Each of an unmanned aircraft's two batteries has to be held down on its tray and come out with one hand tool; that makes four holders a year. The battery is 65 mm wide, 151 long and 94 high with 3 mm edge radii, weighs 2.1 kg, and pulls with up to 78 N at 3.8 g. From the middle of its base, M4 threads lie under the tray at ±92 mm along its length, and two terminals rise from the top at one end, with their inner faces 19 mm either side of the centre line. The tray's upturned sides stand 16.5 mm above its floor, 2 mm clear of the battery.

A single strip over the top, screwed down at both ends, holds the battery and leaves its sides open. It is laser cut from 1.5 mm 5052-H32, which bends cold to a 2 mm inside radius.

The strip is 25 mm wide. Centred, it passes the terminals with 6.5 mm to spare on each side, so it can't bridge them once it is screwed down. Held askew on its way on or off, it can: both terminals must be capped first. Its legs stop the battery sliding lengthwise; the tray's sides stop it sideways.

Such battery cases vary by about 1 mm. Under a strap with neither play nor squeeze, a low one would be loose, and a long one would push the feet's holes off their threads. So the legs stand 0.5 mm clear at each end and the top 7 mm above the lid, with a 25 mm square of soft closed-cell sponge, 10 mm thick, bonded underneath at each end to press on the lid. A case 1 mm low still squeezes them by 2 mm. A strip along the whole top would press hard enough to bend the feet.

Each foot runs out to 100 mm and has a 4.5 mm hole at 92. If the battery pulls straight up, each foot carries 39 N about 15 mm from its leg: 0.59 N m on the 7.7 mm³ left at the hole, or 77 MPa. Under a case 1 mm high the two sponges are squeezed by 4 mm and press with at most about 0.1 MPa on 1250 mm²: 63 N on each foot, or 125 MPa. The battery's pull doesn't add to that; it only takes load off the tray. The sheet yields near 190 MPa.

CAD program (CadQuery, mm):

```python
"""Battery strap."""

import cadquery as cq

CLEAR = {3: 3.4, 4: 4.5, 5: 5.5, 6: 6.6, 8: 9}
STRAP = (25, 4)
BATTERY = (65, 151, 94)
BATTERY_SHEET = 1.5
BATTERY_SCREW = 92

BATTERY_BEND, BATTERY_FOOT = 2, BATTERY_SCREW + 8
BATTERY_PLAY, SPONGE_ROOM = 0.5, 7  # at each end, and over the lid: 10 mm sponge is bonded under both ends of the top

t = BATTERY_SHEET
leg, top = BATTERY[1] / 2 + BATTERY_PLAY + t / 2, BATTERY[2] + SPONGE_ROOM + t / 2
half = [
    (leg + t / 2, top + t / 2),
    (leg + t / 2, t),
    (BATTERY_FOOT, t),
    (BATTERY_FOOT, 0),
    (leg - t / 2, 0),
    (leg - t / 2, top - t / 2),
]
strap = (
    cq.Workplane("YZ")
    .polyline(half + [(-y, z) for y, z in reversed(half)])
    .close()
    .extrude(STRAP[0] / 2, both=True)
)

# the inside of the four bends, then the outside
strap = (
    strap.edges("|X")
    .edges(cq.selectors.BoxSelector((-1, -leg - t, t / 2), (1, leg + t, top)))
    .fillet(BATTERY_BEND)
)
strap = (
    strap.edges("|X")
    .edges("<Z or >Z")
    .edges(cq.selectors.BoxSelector((-1, -leg - t, -t), (1, leg + t, top + t)))
    .fillet(BATTERY_BEND + t)
)

screws = (
    cq.Workplane("XY")
    .pushPoints([(0, end * BATTERY_SCREW) for end in (-1, 1)])
    .circle(CLEAR[4] / 2)
    .extrude(t)
)

result = strap.cut(screws)
```
